Water must not enter our plug along the cable or round the clamp that holds it. One piece should close both paths.

The grip's end face is the datum; the cable leaves from there. A round nose, 59.2 mm in diameter, stands out 7 mm. A rigid ring with a 64.2 mm bore surrounds it, from the end face to 5.5 mm out. From 18 to 36 mm out lie 24 jaws, open to 56 mm, with hooks behind them that narrow to 53 mm. A nut closes the jaws by up to 11 mm across, and they press this piece onto the cable.

Cables measure 26 to 50 mm. The thickest must pass freely when the jaws are open. For thin ones, loose rubber rings, 20 mm long, will nest inside this piece and must not ride out. A 200 N pull on the cable must not drag it away.

Outdoor service; IP67; 20,000 a year.

Two seals are needed, one that moves with the jaws and one that does not, so the piece is a sleeve with a cuff. It is compression moulded in soft EPDM, 50 Shore, which follows the jaws and stands weather.

The narrow end has a 51 mm bore, so a 50 mm cable passes. Its wall under the jaws is 2.5 mm. It ends 36 mm out, in front of the jaws' hooks, which keep a pulled cable from dragging it out. A shallow groove, 0.6 mm deep, halfway along the bore takes a bead on the nested ring, and a lead-in helps the cable enter.

The cuff's free bore is 57.8 mm, so it stretches 2 % onto the nose. It is 2.7 mm thick with a 0.6 mm bead outside. Nose and ring leave 2.5 mm, which squeezes the bead's section by about a fifth however far the nut is turned. The mould parts on that bead's outside.

The part in build123d (millimetres):

```python
"""Cable seal. A sleeve of 50 Shore: the jaws squeeze its narrow end on the cable. Its cuff is drawn free.

The grip's end face lies at z = 43.5, and the cable leaves toward -z.
"""

from build123d import *

PLAY, EDGE = 0.2, 0.5
GLAND_END = 43.5
ENTRY_R = 25.5
JAW_R = 28
JAW_Z = 7.5
JAW_L = 18
CUFF_R, CUFF_T, CUFF_Z, CUFF_BEAD, BEAD_Z = 28.9, 2.7, 34, 0.6, 40.5
REDUCER_L = 20
REDUCER_BEAD = 0.6
KNEE_Z = JAW_Z + JAW_L


def outline(*corners, plane=Plane.XZ):
    """A closed sketch through (u, v) or (u, v, corner radius)."""
    with BuildSketch(plane) as sketch:
        Polygon(*[c[:2] for c in corners], align=None)
        for u, v, radius in (c for c in corners if len(c) == 3):
            fillet(sketch.vertices().sort_by_distance((u, v, 0))[0], radius)
    return sketch.sketch


def beaded(radius):
    """The face between two nested rubber rings, with the bead that locks them."""
    middle = JAW_Z + REDUCER_L / 2
    return [(radius, middle - 1), (radius + REDUCER_BEAD, middle - 0.4), (radius + REDUCER_BEAD, middle + 0.4), (radius, middle + 1),
            (radius, JAW_Z + REDUCER_L)]


def seal_bore(radius):
    """A rubber ring's bore, from its lead-in."""
    return [(radius + 1, JAW_Z), (radius, JAW_Z + 2), *beaded(radius)]


outer, front = CUFF_R + CUFF_T, GLAND_END - PLAY
with BuildPart() as seal:
    revolve(outline(*seal_bore(ENTRY_R), (CUFF_R, CUFF_Z), (CUFF_R, front), (outer, front), (outer, BEAD_Z + 2), (outer + CUFF_BEAD, BEAD_Z + EDGE),
                    (outer + CUFF_BEAD, BEAD_Z - EDGE), (outer, BEAD_Z - 2), (outer, CUFF_Z - 1), (JAW_R, KNEE_Z + 1), (JAW_R, JAW_Z)), Axis.Z)

result = seal.part
```
